In a walking toy, this gear swings two legs, one on each face, half a turn apart. It runs between two plates, each 2 mm thick and 5.4 mm apart, in round windows of 16.85 mm. A 16-tooth pinion, module 1, 20°, drives it from 18 mm away, with up to 12 N on a tooth. Each leg hangs on a push-in crank pin whose shank is 3.16 mm, with a 3.86 mm neck 0.9 mm long and a split end with 3.8 mm barbs; the pin is 9.25 mm long below the gear's face. A foot held in mid-stride loads it with 27 N, 1.65 mm outside the face. Pins must stand 4.5 mm from the axis, or 5.3 mm for a longer stride, and children move them by hand. The joints run dry. Yearly need: 400,000.

The 18 mm distance and the 16-tooth pinion leave 20 teeth. They are 4.9 mm wide, with 0.25 mm to each plate. 12 N gives 12 / (4.9 × 1 × 0.3) = 8 MPa, so ABS is strong enough, and the transparent grade shows the pins inside.

There is no axle, because the crank pins pass right through near the middle. Instead a ring of about 16.6 mm on each face runs in the plates' windows. It reaches flush with the outer faces, 9.4 mm in all, which gives the pins a long seat.

Four through holes of 3.2 mm lie in two opposite pairs, at 4.5 and 5.3 mm. Both mouths open to 3.9 mm: the near one bears the pin's neck, the far one lets its barbs spring out. Any hole therefore works from either face.

Pockets leave a 1.6 mm web, the ring and tubes round the holes, which suits injection moulding. Parted in the middle of the teeth, it needs no slide. Sunk dots mark the timing.

The part in FreeCAD (millimetres):

```python
"""Crank gear. A ring on each face runs in a window of the plates. The timing dots lie in line with the holes of the long stride."""

import math
import FreeCAD as App
import Part
from FreeCAD import Vector

DRAFT, DEEP_DRAFT = 1, 0.6
LAND = 2.8  # the straight part in the middle of the centre hole, which stays empty
LEAD = 0.3  # lead-in chamfers
PRESSURE = math.radians(20)  # of all teeth
CRANK_SHORT, CRANK_LONG = 4.5, 5.3  # 21 or 25 mm of foot travel; the pegs stand in the short one
PEG_HOLE_D = 3.2
PEG_MOUTH_D, PEG_MOUTH_L = 3.9, 1  # both ends of a crank hole: the near one takes the peg's neck, the far one its barbs
PEG_BARB = 0.3
PLATE_T = 2
PLATE_GAP = 5.4
CASSETTE_HALF = PLATE_GAP / 2 + PLATE_T
MODULE = 1
CRANK_TEETH = 20
BACKLASH = 0.14
TOOTH_W, WEB_T = 4.9, 1.6
RING_D, RING_WALL = 16.6, 1.4
TUBE_D, CENTRE_TUBE_D, CENTRE_HOLE_D, POCKET_R = 5.7, 5.6, 2.4, 0.5
DOT_D, DOT_DEPTH = 0.9, 0.3  # sunk timing dots
TOOTH_DOT_R = 9.4
FACE_DOT_R = 2.4
OVERCUT = 1  # the tooth cutters reach this far past both faces
ORIGIN, X, Y, Z = Vector(0, 0, 0), Vector(1, 0, 0), Vector(0, 1, 0), Vector(0, 0, 1)


def polar(radius, degrees, z=0):
    return Vector(radius * math.cos(math.radians(degrees)), radius * math.sin(math.radians(degrees)), z)


def involute(angle):
    return math.tan(angle) - angle


def turned(points):
    """Revolves a closed profile of (radius, z) points about Z."""
    corners = [Vector(r, 0, z) for r, z in points]
    return Part.Face(Part.makePolygon(corners + corners[:1])).revolve(ORIGIN, Z, 360)


def post(diameter, height, lead, draft=DEEP_DRAFT):
    """Stands on z = 0 and narrows toward its top, which has a lead-in."""
    top = diameter / 2 - height * math.tan(math.radians(draft))
    return turned([(0, 0), (diameter / 2, 0), (top, height - lead), (top - lead, height), (0, height)])


def dot(x, y, z):
    """A timing dot, sunk under z."""
    return Part.makeCylinder(DOT_D / 2, DOT_DEPTH, Vector(x, y, z - DOT_DEPTH))


def bore_steps(depth, land):
    """Distance from the middle and growth of the radius: a straight land, then draft, then the lead-in."""
    grow = (depth - LEAD - land) * math.tan(math.radians(DEEP_DRAFT))
    return [(land, 0), (depth - LEAD, grow), (depth, grow + LEAD)]


def mouths(diameter, bottom, top, land=LAND):
    """A through bore from bottom to top, straight over the land in its middle."""
    middle = (bottom + top) / 2
    steps = bore_steps((top - bottom) / 2, land / 2)
    lower = [(diameter / 2 + grow, middle - z) for z, grow in reversed(steps)]
    upper = [(diameter / 2 + grow, middle + z) for z, grow in steps]
    return turned([(0, bottom)] + lower + upper + [(0, top)])


CRANK_HOLES = (Vector(CRANK_SHORT, 0, 0), Vector(-CRANK_SHORT, 0, 0), Vector(0, CRANK_LONG, 0), Vector(0, -CRANK_LONG, 0))


def drafted_cone(circle, growth):
    """A cone that has the given circle at z = 0 and gains growth in radius per mm of height."""
    return Part.makeCone(circle.Radius - growth * OVERCUT, circle.Radius + growth * (TOOTH_W / 2 + OVERCUT),
                         TOOTH_W / 2 + 2 * OVERCUT, circle.Center - Z * OVERCUT)


def cassette_teeth(teeth):
    """The upper half of a toothed disc, drafted from the middle plane. Teeth with round roots, the first one on +X."""
    pitch = MODULE * teeth / 2
    base, tip, root = pitch * math.cos(PRESSURE), pitch + MODULE, pitch - MODULE * 1.25
    thickness = MODULE * math.pi / 2 - BACKLASH
    step = 360 / teeth
    lean = math.tan(math.radians(DEEP_DRAFT))

    def half_angle(r):
        return math.degrees(thickness / (2 * pitch) + involute(PRESSURE) - involute(math.acos(base / r)))

    # Blank with one flat for each tooth tip
    flat = tip * math.cos(math.radians(half_angle(tip)))
    outlines = []
    for z in (0, TOOTH_W / 2):
        corner = (flat - z * lean) / math.cos(math.radians(step / 2))
        points = [polar(corner, (k + 0.5) * step, z) for k in range(teeth)]
        outlines.append(Part.makePolygon(points + points[:1]))
    blank = Part.makeLoft(outlines, True, True)

    # One tooth space, with its middle on +X
    flanks = [Part.Circle(*[polar(r, side * (step / 2 - half_angle(r))) for r in (base, (base + tip) / 2, tip)])
              for side in (-1, 1)]
    foot = polar(base, step / 2 - half_angle(base))
    root_circle = Part.Circle(Vector(foot.x, -foot.y, 0), polar(root, 0), foot)
    inner, outer = foot.x - 0.06, tip + 0.2  # the inner end lies within the round root
    slope = math.tan(math.radians(0.46 * step))
    wedge = [Vector(inner, -inner * slope, -OVERCUT), Vector(outer, -outer * slope, -OVERCUT),
             Vector(outer, outer * slope, -OVERCUT), Vector(inner, inner * slope, -OVERCUT)]
    space = Part.Face(Part.makePolygon(wedge + wedge[:1])).extrude(Z * (TOOTH_W / 2 + 2 * OVERCUT))
    space = space.cut([drafted_cone(flank, -lean) for flank in flanks])
    round_root = drafted_cone(root_circle, lean)

    cutters = []
    for k in range(teeth):
        for cutter in (space, round_root):
            cutters.append(cutter.rotated(ORIGIN, Z, (k + 0.5) * step))
    return blank.cut(cutters)


def arc(centre, radius, start, end):
    """The short way round a centre, from the direction of start to that of end."""
    a, b = (start - centre).normalize(), (end - centre).normalize()
    return Part.Arc(centre + a * radius, centre + (a + b).normalize() * radius, centre + b * radius).toShape()


def pocket_outline(z, inset):
    """The pocket between +X and +Y, with round corners."""
    centre, short, long = Vector(0, 0, z), Vector(CRANK_SHORT, 0, z), Vector(0, CRANK_LONG, z)
    ring, tube, hub = RING_D / 2 - RING_WALL, TUBE_D / 2, CENTRE_TUBE_D / 2

    def off_axis(r, crank):
        return math.degrees(math.acos((r ** 2 + crank ** 2 - (tube + POCKET_R) ** 2) / (2 * r * crank)))

    # Centres of the corner rounds
    far, near = ring - POCKET_R, hub + POCKET_R
    corners = [polar(far, off_axis(far, CRANK_SHORT), z), polar(far, 90 - off_axis(far, CRANK_LONG), z),
               polar(near, 90 - off_axis(near, CRANK_LONG), z), polar(near, off_axis(near, CRANK_SHORT), z)]
    sides = [(centre, ring - inset), (long, tube + inset), (centre, hub + inset), (short, tube + inset)]
    walls = [arc(c, r, corners[i], corners[(i + 1) % 4]) for i, (c, r) in enumerate(sides)]
    edges = []
    for i in range(4):
        following = (i + 1) % 4
        edges.append(walls[i])
        edges.append(arc(corners[following], POCKET_R - inset, walls[i].Vertexes[-1].Point, walls[following].Vertexes[0].Point))
    return Part.Wire(edges)


mouth, bore, step = PEG_MOUTH_D / 2, PEG_HOLE_D / 2, CASSETTE_HALF - PEG_MOUTH_L
lean = math.tan(math.radians(DEEP_DRAFT))
half_hole = [(bore + step * lean, step - PEG_BARB), (mouth - PEG_MOUTH_L * lean, step), (mouth, CASSETTE_HALF), (0, CASSETTE_HALF)]
hole = turned([(r, -z) for r, z in reversed(half_hole)] + [(bore, 0)] + half_hole)

pocket_depth = CASSETTE_HALF - WEB_T / 2
pocket = Part.makeLoft([pocket_outline(-CASSETTE_HALF, 0),
                        pocket_outline(-WEB_T / 2, pocket_depth * math.tan(math.radians(DRAFT)))], True, True)
pockets = [pocket]
for normal in (X, Y, Z):
    pockets += [p.mirror(ORIGIN, normal) for p in pockets]

half = cassette_teeth(CRANK_TEETH).fuse(post(RING_D + 0.05, CASSETTE_HALF, LEAD))
half = half.cut([dot(0, side * r, z) for side in (-1, 1) for r, z in ((TOOTH_DOT_R, TOOTH_W / 2), (FACE_DOT_R, CASSETTE_HALF))])
gear = half.fuse(half.mirror(ORIGIN, Z)).removeSplitter()
gear = gear.cut(pockets)
gear = gear.cut([hole.translated(place) for place in CRANK_HOLES])
gear = gear.cut(mouths(CENTRE_HOLE_D, -CASSETTE_HALF, CASSETTE_HALF))

result = gear
Part.show(result)
```
